Needed: 300 driven pulleys a year for the bend axis of a robot's wrist. Each sits on the hollow input shaft of a reducer. Datum: the shaft's end face.

- Shaft: Ø34 outside, 21 bore, six M3 threads on a 27.5 mm circle. It stands 6 mm out of the reducer's fixed body.
- Belt: HTD 5M, 9 mm wide, its middle 0.5 mm beyond the datum.
- Ratio 1:1 with a 30-tooth pulley 175 mm away. That pulley has a flange only on the side toward the reducer's body.
- A fixed cover lies about 12.5 mm beyond the datum at 25 mm radius.
- Torque 1.5 N m at peak, at up to 5,100 rpm.
- Clean, dry space under the cover.

The belt runs almost level with the shaft's end, so the pulley has to wrap round it. A pocket of 34 mm, 5 deep, centres it on the shaft and brings the teeth back over it. That leaves 1 mm to the reducer's body.

Thirty grooves are milled in a 46.6 mm rim. With its undercut it is 11 mm wide, for the 9 mm belt. Between pocket and groove bottoms remain (42.2 − 34) / 2 = 4.1 mm.

The mating pulley guides the belt on one side, so this one has a flange on the other, 51 mm across. It ends 9.5 mm beyond the datum, about 3 mm short of the cover. The six screw heads sit on a 5 mm web, sunk in a 35 mm recess.

The grooves can't be milled square up to the flange. A 3.3 mm ball cutter would leave round ends there, 1.65 mm long, and a belt that runs against the flange would climb on them. So the rim has an undercut at the flange's foot, 2 mm wide and 42 mm across, in which the cutter runs out 0.35 mm short of the flange. With the belt against the flange, 9 − 2 = 7 mm of its width stay on the teeth.

It is turned from 6061, which keeps the fast-turning mass low.

The model, in CadQuery:

```python
"""Bend pulley."""

import cadquery as cq

LEAD = 0.5  # lead-in chamfer of bores and spigots
CLEAR = {3: 3.4, 4: 4.5, 5: 5.5, 6: 6.6, 8: 9, 10: 11, 16: 18}

# Strain-wave unit
WAVE20_BORE = 21
WAVE20_IN_D = 34
WAVE20_IN_PCD = 27.5


def stepped(*steps, inner=False, edge=LEAD):
    """A profile from (diameter, from, to) steps, with a chamfer on every edge that stands out."""
    sign, points = -1 if inner else 1, []
    for k, (d, a, b) in enumerate(steps):
        free = [j < 0 or j == len(steps) or sign * (d - steps[j][0]) > 2 * edge for j in (k - 1, k + 1)]
        points += [(d - 2 * sign * edge, a), (d, a + edge)] if free[0] else [(d, a)]
        points += [(d, b - edge), (d - 2 * sign * edge, b)] if free[1] else [(d, b)]
    return points


def turned(outside, inside):
    """Revolves the wall between two profiles."""
    points = [(d / 2, z) for d, z in [*outside, *inside[::-1]]]
    return cq.Workplane("XZ").polyline(points).close().revolve(360, (0, 0), (0, 1))


PULLEY_TEETH = 30
PULLEY_OD = 46.6
GROOVE_W = 3.3
GROOVE_DEPTH = 2.2
PULLEY_FACE = 11
PULLEY_FLANGE = 51
BEND_RECESS, BEND_PULLEY_WEB, BEND_FLANGE_T = 5, 5, 3.5  # the flange runs 3 clear of the cover's cast inside
BEND_PULLEY_TOP = PULLEY_FACE - BEND_RECESS
BEND_UNDERCUT = (42, 2)  # diameter and width, at the flange's foot; the grooves' ball cutter runs out in it
BEND_TEETH_TOP = BEND_PULLEY_TOP - BEND_UNDERCUT[1]
BEND_PULLEY = (
    stepped(
        (PULLEY_OD, -BEND_RECESS, BEND_TEETH_TOP),
        (BEND_UNDERCUT[0], BEND_TEETH_TOP, BEND_PULLEY_TOP),
        (PULLEY_FLANGE, BEND_PULLEY_TOP, BEND_PULLEY_TOP + BEND_FLANGE_T),
        edge=0.3,
    ),
    stepped(
        (WAVE20_IN_D, -BEND_RECESS, 0),
        (WAVE20_BORE, 0, BEND_PULLEY_WEB),
        (35, BEND_PULLEY_WEB, BEND_PULLEY_TOP + BEND_FLANGE_T),
        inner=True,
    ),
)

belt_grooves = (
    cq.Workplane("XY", origin=(0, 0, -BEND_RECESS))
    .polarArray(PULLEY_OD / 2 - GROOVE_DEPTH + GROOVE_W, 0, 360, PULLEY_TEETH)
    .slot2D(2 * GROOVE_W, GROOVE_W)
    .extrude(PULLEY_FACE)
)

bend_pulley_holes = (
    cq.Workplane("XY")
    .polarArray(WAVE20_IN_PCD / 2, 0, 360, 6)
    .circle(CLEAR[3] / 2)
    .extrude(BEND_PULLEY_WEB)
)

result = turned(*BEND_PULLEY).cut(belt_grooves).cut(bend_pulley_holes)
```
